- In an air cylinder's cap, this part seals round a sleeve on the piston near the end of stroke, so that trapped air must leave through a throttle. When the air reverses, it must let air pass freely to the piston.
- Groove in the cap: 41.6 mm across, 5.5 mm wide. Datum is its floor, on the port side, which has a 36 mm opening.
- On the piston side a 37.4 mm opening, 1.5 mm long, bounds the groove. The piston's face stops 7.8 mm from the datum.
- Sleeve: 33 mm across, 32.6 mm at its rounded tip, arriving at up to 800 mm/s. It may lie slightly off centre.
- Pressure: 1.0 MPa in service, about 1.4 MPa at the cushion's peak.
- Grease, -20 to 70 °C.
- 40,000 a year, two in each cylinder.

One part can do both jobs if it floats. Trapped air presses the ring onto the groove's floor, where it seals. Air from the port lifts it off again.

It is moulded in nitrile of 90 Shore A, which keeps its shape under pressure and folds into the groove. The body is 40 mm across, which leaves 0.8 mm all round for air and for a sleeve off centre.

Eight slots, 7 mm wide, divide the piston side into feet. The feet stop the ring after 0.8 mm of lift, and air flows between them.

The sealing lip is 32.2 mm across, 0.4 mm per side under the sleeve. It points toward the piston, so trapped pressure tightens it. The rest of the bore is 33.6 mm and doesn't drag. The lip ends 6.5 mm above the floor, so even lifted it stays 0.5 mm clear of the piston.

CAD program (CadQuery, mm):

```python
"""Cushion ring. z = 0 seals on the groove's floor. Air from the port lifts the ring against the cap's lip, and flows round it and between its feet."""

import cadquery as cq

RECESS_W = 5.5
SLEEVE_D = 33
CUSHION_OD, CUSHION_BODY_L, CUSHION_L, CUSHION_EDGE, CUSHION_SQUEEZE = 40, 3.4, 6.5, 6, 0.4
CUSHION_LIFT, CUSHION_FOOT_D, CUSHION_SLOTS, CUSHION_SLOT_W = 0.8, 36.8, 8, 7

outer, lip, inner = CUSHION_OD / 2, SLEEVE_D / 2 - CUSHION_SQUEEZE, SLEEVE_D / 2 + 0.3
half = cq.Workplane("XZ").polyline([
    (inner, 0), (outer - 0.3, 0), (outer, 0.3), (outer, CUSHION_BODY_L), (inner + 1.3, CUSHION_BODY_L),
    (lip + 1.1, CUSHION_L), (lip + 0.5, CUSHION_L), (lip, CUSHION_EDGE), (lip, CUSHION_EDGE - 0.5), (inner, CUSHION_BODY_L),
]).close()
ring = half.revolve(360, (0, 0, 0), (0, 1, 0))

foot_l = RECESS_W - CUSHION_LIFT - CUSHION_BODY_L
foot_plane = cq.Workplane("XY", origin=(0, 0, CUSHION_BODY_L))
slots = (
    foot_plane
    .polarArray(outer, 0, 360, CUSHION_SLOTS)
    .rect(outer / 2, CUSHION_SLOT_W)
    .extrude(foot_l)
)
feet = foot_plane.circle(outer).circle(CUSHION_FOOT_D / 2).extrude(foot_l).cut(slots)

result = ring.union(feet)
```
